A robot's elbow is halted at each end of its travel by this piece, which sits on the lower arm's side face and is struck by a crush post or by a buffer.

Datum: the elbow's axis, a line square to it, and the arm's face.

- Struck ends: 33 mm from the line on the post's side, 47 mm on the buffer's.
- Post and buffer have their centres at 114 mm radius, 15.5 mm off the arm's face; the buffer is 30 mm across, with its tip's edge rounded to 2 mm, which leaves a flat face of 26 mm; the post's tip is 20 mm with a 14 mm bore.
- Blow: up to 29 kN.
- The arm offers two 16 mm dowels, 16 mm proud, at 113 mm radius, 4 mm to the post's side and 18 mm to the buffer's; and two M8 threads at 128 mm radius, 23 and 37 mm to those sides.
- Room: from 97 mm radius outward, up to 34 mm off the arm.
- It carries a zero mark.
- 300 a year.

The post's ring-shaped tip has 160 mm², so 29 kN presses on the block with about 180 MPa. Mild steel S235 stands that without a dent, and needs no hardening.

A plain block is enough: flat bar of 40 by 30 mm, sawn to the 80 mm between the struck ends, then painted. It covers radii from 99 to 139 mm, so both post and buffer land with their full face, and it keeps 4 mm from the elbow's side.

The dowels take the blow, at 29,000 / (2 × 201) = 72 MPa in shear. They stand almost in line with it, so it hardly twists the block. Their holes are reamed 0.03 mm over size, so that both go on together. The two M8 only hold the block down, with their heads sunk 9 mm.

The long edge toward the axis is rounded to 5 mm. The zero mark's slot, 38 by 6 mm and 8 deep, lies between the screws on the outer side.

CAD program (OpenSCAD, mm):

```openscad
/*
Elbow stop block.

The origin is the middle of the block on the arm's face: at 119 mm radius, 7 mm from the brief's line on the buffer's side.
x points to the post's side, y away from the elbow's axis, z off the arm.
*/

$fn = 96;

eps = 0.01;

DRILL_POINT = 140;
CLEARANCE = 9;
COUNTERBORE = 14;

// places: to each side of its middle, and outward
length = 80;
width = 40;
height = 30;
screw_at = [30, 9];
dowel = [16, 40];  // diameter, length
dowel_at = [11, -6];

STOP_GRIP = 21;
STOP_DOWEL_DEPTH = 24;
BLOCK_PLAY = 0.03;  // its dowel holes are reamed F7, so that both go on
BLOCK_SLOT = [38, 6, 8];  // the slot of the zero mark: length, width, depth
BLOCK_SLOT_EDGE = 7;  // its middle from the edge
BLOCK_EDGE = 5;  // the radius of the free edge

module twins(at) {
    for (side = [-1, 1])
        translate([side * at[0], at[1], 0])
            children();
}

// The block, with the long edge rounded off that lies away from the screws.
module body() {
    rotate([90, 0, 90])
        linear_extrude(length, center = true)
            hull() {
                translate([-width / 2, 0])
                    square([width, height - BLOCK_EDGE]);
                translate([-width / 2 + BLOCK_EDGE, 0])
                    square([width - BLOCK_EDGE, height]);
                translate([-width / 2 + BLOCK_EDGE, height - BLOCK_EDGE])
                    circle(BLOCK_EDGE);
            }
}

// A clearance hole with its counterbore.
module screw_hole() {
    translate([0, 0, -eps])
        cylinder(d = CLEARANCE, h = height + 2 * eps);
    translate([0, 0, STOP_GRIP])
        cylinder(d = COUNTERBORE, h = height - STOP_GRIP + eps);
}

// A reamed blind hole, up from the arm's face.
module dowel_hole() {
    r = (dowel[0] + BLOCK_PLAY) / 2;
    depth = dowel[1] - STOP_DOWEL_DEPTH + 1.5;
    tip = r / tan(DRILL_POINT / 2);
    rotate_extrude()
        polygon([[0, -eps], [r, -eps], [r, depth], [0, depth + tip]]);
}

// The slot lies on the side of the screws.
module block_slot() {
    translate([0, width / 2 - BLOCK_SLOT_EDGE, height - BLOCK_SLOT[2]])
        linear_extrude(BLOCK_SLOT[2] + eps)
            hull()
                for (side = [-1, 1])
                    translate([side * (BLOCK_SLOT[0] - BLOCK_SLOT[1]) / 2, 0])
                        circle(d = BLOCK_SLOT[1]);
}

difference() {
    body();
    block_slot();
    twins(screw_at) screw_hole();
    twins(dowel_at) dowel_hole();
}
```
